Inside a humanoid robot's torso one upright wall carries the battery behind it and the electronics in front, between side plates at y ±62, a deck at z 210 and a top plate at z 496 (x forward from the waist axis, z from hip level, y from the middle), with M3 screws through the side plates at x 30, z 240, 325 and 390. The 2.5 kg pack, 97 mm wide and up to z 420.5, bears at x 27 with M4 screws at y ±36, z 224.5 and 427.5; at x 37 sit a power board (M3 at y ±49, z 233 and 323), a computer (y ±49, z 345 and 435) and three modules (y 0, z 451.5 and 484.5; y ±36, z 446.5 and 489.5). The pack's lead with its 21.5 × 10.5 mm plug must pass forward over the pack, other cables pass at the middle of the deck and beside the wall near z 450, and 100 are made a year.

Everything here hangs on one plane, so the wall is a flat 6 mm plate of 6061, milled from both sides. With the pack's face at x 27 its front lies at x 33. Fourteen 7 mm posts, 4 high, bring boards and modules out to x 37 and keep their solder joints off the metal. Each post is tapped M3 right through.

The side screws enter the plate's edge, where 6 mm leaves 1.5 mm beside an M3 thread. Their holes go 10 mm deep, which stops them 1.5 mm short of the nearest post's thread.

A window 80 mm wide takes out the middle, where nothing is fastened. A neck 32 mm wide runs on up to z 436, so 15.5 mm stays open above the pack and its 10.5 mm plug passes. The lead must be laid before the computer goes on, whose board reaches z 439 and covers the neck from the front. A notch at the foot, 44 wide and 19 high, lets the leg and waist cables through. Notches at both edges, from z 442 to 462, do the same for those that run up beside the computer.

The model, in CadQuery:

```python
"""Bulkhead."""

import cadquery as cq

PLATE = 8
DECK, FRAME_Y, FRAME_TOP, BULKHEAD, STANDOFF = (200, 210), 62, 504, (27, 33), 4
BULKHEAD_SCREWS = [(sum(BULKHEAD) / 2, z) for z in (240, 325, 390)]
POWER_Z = 278
COMPUTER_Z = 390
SENSOR_Z = 468
POWER_HOLES = [(y, z) for y in (-49, 49) for z in (-45, 45)]
COMPUTER_HOLES = [(y, z) for y in (-49, 49) for z in (-45, 45)]
MODULES = {"Inertial unit": (0, 20, 24, 14), "Radio module": (-36, 24, 34, 9), "Speaker": (36, 24, 34, 12)}  # y, width, height, depth
MODULE_EAR = 4.5
BATTERY_Z = 312
PACK_HALF = (48.5, 82.5)
PACK_BAY = 26
LEAD_WINDOW = (16, 436)  # the bulkhead's window reaches over the pack, for the lead and its plug: half width, top
PACK_EARS = [(y, BATTERY_Z + z) for y in (-36, 36) for z in (-PACK_HALF[1] - 5, PACK_HALF[1] + PACK_BAY + 7)]


def module_holes(name):
    y, _, high, _ = MODULES[name]
    return [(y, SENSOR_Z + k * (high / 2 + MODULE_EAR)) for k in (-1, 1)]


def bulkhead_posts():
    return [(y, POWER_Z + z) for y, z in POWER_HOLES] + [(y, COMPUTER_Z + z) for y, z in COMPUTER_HOLES] + [p for name in MODULES for p in module_holes(name)]


def section(x):
    """A workplane across the machine at x, drawn in y and z."""
    return cq.Workplane("YZ", origin=(x, 0, 0))


back, front = BULKHEAD
thickness = front - back

plate = (
    section(back)
    .polyline([
        (-FRAME_Y, DECK[1]), (-22, DECK[1]), (-22, 229), (22, 229), (22, DECK[1]), (FRAME_Y, DECK[1]),
        (FRAME_Y, 442), (48, 442), (48, 462), (56, 462), (56, FRAME_TOP - PLATE),
        (-56, FRAME_TOP - PLATE), (-56, 462), (-48, 462), (-48, 442), (-FRAME_Y, 442),
    ])
    .close()
    .extrude(thickness)
)
plate = plate.edges("|X").filter(lambda e: 228 < e.Center().z < 230).fillet(6)
plate = plate.edges("|X").filter(lambda e: abs(e.Center().y) < 50 and e.Center().z > 440).fillet(4)

posts = section(front).pushPoints(bulkhead_posts()).circle(7 / 2).extrude(STANDOFF)
plate = plate.union(posts)

half, top = LEAD_WINDOW
window = section(back).center(0, (241 + 418) / 2).rect(80, 418 - 241).extrude(thickness).edges("|X").fillet(8)
lead = section(back).center(0, (400 + top) / 2).rect(2 * half, top - 400).extrude(thickness).edges("|X and >Z").fillet(4)
plate = plate.cut(window.union(lead))

plate = plate.cut(section(back).pushPoints(bulkhead_posts()).circle(3 / 2).extrude(thickness + STANDOFF))
plate = plate.cut(section(back).pushPoints(PACK_EARS).circle(4 / 2).extrude(thickness))

for y in (FRAME_Y, 10 - FRAME_Y):
    screws = cq.Workplane("XZ", origin=(0, y, 0)).pushPoints(BULKHEAD_SCREWS).circle(3 / 2).extrude(10)
    plate = plate.cut(screws)

result = plate
```
